- Joins the tail of an unmanned aircraft to the end of one of its two booms. The tail comes off for transport.
- Datum: the rear end of the boom's tube; distances run aft.
- A sleeve on the boom offers a 30.2 mm bore from 0 to 40 mm, with an M4 cross bolt at 30 mm.
- The tail's root has a bore of 30.3 mm from 40 to 86 mm. That end is never parted again.
- A cable connector with a 27.8 mm flange sits inside the stub's front end, and its lead runs through to the tail.
- A plug 27.8 mm across, bonded inside the stub from 25 to 35 mm, keeps the cross bolt from crushing the tubes; the lead passes through it beside the bolt.
- Worst load: 25 N up or down, 136 mm behind the sleeve's rear end.
- Outdoor use; 20 a year.

Both bores suit a 30 mm tube, and the connector's flange needs at least 27.8 mm inside. Standard 30 mm tube with a 1 mm wall meets both: its 28 mm bore leaves 0.1 mm round the flange. So the stub is sawn from 6061 tube and cross-drilled, with no turning.

Strength doesn't decide the wall. Where the stub leaves the sleeve it bends with 25 N × 136 mm = 3.4 N m, and 3,400 / 639 mm³ is about 5 MPa.

It is 85 mm long. 39 mm slide into the sleeve and stop 1 mm short of the boom's tube, so the stub never bottoms on it. The other 46 mm are bonded into the tail. The 4.2 mm cross hole lies 29 mm from the front end, in line with the sleeve's bolt.

The model, in CadQuery:

```python
"""Tail stub. z = 0 is its rear end, 86 mm aft of the brief's datum, and z runs forward."""

import cadquery as cq

TUBE = 30
TUBE_WALL = 1
STUB_LENGTH = 85
TAIL_BOLT = 30

result = (
    cq.Workplane("XY")
    .circle(TUBE / 2)
    .circle(TUBE / 2 - TUBE_WALL)
    .extrude(STUB_LENGTH)
)

bolt_hole = (
    cq.Workplane("XZ", origin=(0, 0, STUB_LENGTH + 1 - TAIL_BOLT))
    .circle(4.2 / 2)
    .extrude(TUBE, both=True)
)

result = result.cut(bolt_hole)
```
